A shelf on our pod-carrying robot needs support along the side of the central column. It also rests on a cabinet wall, which runs out from the column at right angles.

The column's panel is upright and has two M6 threads, 240 mm apart, 24 mm below the shelf's underside. The shelf is 10 mm thick. Two M6 countersunk screws, 20 mm long, come down through it 24 mm out from the panel. They are 180 mm apart, about the same middle as the panel's threads, and nobody can hold a nut under them. The cabinet wall stands 161 mm to one side of that middle.

The support takes 200 N at the shelf's screws, up or down. A pod stands below: its top is 78 mm under the shelf, and it comes within 60 mm of the panel. Cleanroom use; two per robot, 300 a year.

Standard equal angle already has the right shape: one leg lies on the panel, the other under the shelf. I saw it from 40 x 40 x 4 mm aluminium, drill it and anodise it. A bent bracket would do no more.

A length of 300 mm leaves 30 mm beyond the panel's screws, and ends 11 mm short of the cabinet wall. Those pass through 6.6 mm holes in the upright leg. The level leg has two 8.7 mm holes for pressed-in M6 nuts, so the shelf is screwed down from above with nothing to hold below.

The load sits 20 mm out from the upright leg's face. It enters at two screws, so I count only 40 mm of the leg's length at each. That makes 200 × 0.02 = 4 N m on a section of 80 × 4² / 6 = 213 mm³, or 19 MPa, which is still low for aluminium. The legs end 38 mm above the pod and 20 mm short of it sideways. The piece is symmetrical about its middle, so it fits on either side of the column.

The model, in FreeCAD:

```python
"""Shelf ledge.

The origin is on the floor under the column's middle, with z up. The panel's face is at x = 116, the shelf's underside at z = 760, and the middle of the threads at y = -91.
"""

import FreeCAD as App
import Part
from FreeCAD import Vector

CLEAR = {2: 2.4, 2.5: 2.9, 3: 3.4, 4: 4.5, 5: 5.5, 6: 6.6, 8: 9, 10: 11}
CLINCH = {4: (5.4, 7.9, 2), 6: (8.7, 11, 4)}  # self-clinching nuts: hole, body and height
RIVET_NUT_HEAD = 1.5
SKIN = 3
POST = 40
POST_X = 91.5
FRAME_X = POST_X + POST / 2 + RIVET_NUT_HEAD
CABINET_BACK = 70
SHELF_Z = 760
LEDGE, LEDGE_T, LEDGE_L, LEDGE_PITCH = 40, 4, 300, 240
X = Vector(1, 0, 0)
Z = Vector(0, 0, 1)


def outline(y, *corners):
    """A closed face across y, from corners in x and z."""
    points = [Vector(x, y, z) for x, z in corners]
    return Part.Face(Part.makePolygon(points + points[:1]))


def holes(places, way, d, depth):
    """Cylinders that go in from places, against way."""
    return [Part.makeCylinder(d / 2, depth, place, way * -1) for place in places]


def span(size, about=0):
    return about - size / 2, about + size / 2


PANEL_X = FRAME_X + SKIN
LOW_BACK = CABINET_BACK - 1  # 1 mm short of the cabinet wall


def ledge_screws(x):
    return [Vector(x, y, SHELF_Z - LEDGE * 0.6) for y in span(LEDGE_PITCH, LOW_BACK - LEDGE_L / 2 - 10)]


def ledge_heads(z):
    return [Vector(PANEL_X + LEDGE * 0.6, y, z) for y in span(LEDGE_PITCH - 60, LOW_BACK - LEDGE_L / 2 - 10)]


ledge = outline(LOW_BACK - 10, (PANEL_X, SHELF_Z), (PANEL_X + LEDGE, SHELF_Z), (PANEL_X + LEDGE, SHELF_Z - LEDGE_T), (PANEL_X + LEDGE_T, SHELF_Z - LEDGE_T),
                (PANEL_X + LEDGE_T, SHELF_Z - LEDGE), (PANEL_X, SHELF_Z - LEDGE)).extrude(Vector(0, -LEDGE_L, 0))
ledge = ledge.cut(holes(ledge_screws(PANEL_X + LEDGE_T), X, CLEAR[6], LEDGE_T))
ledge = ledge.cut(holes(ledge_heads(SHELF_Z), Z, CLINCH[6][0], LEDGE_T))

result = ledge
Part.show(result)
```
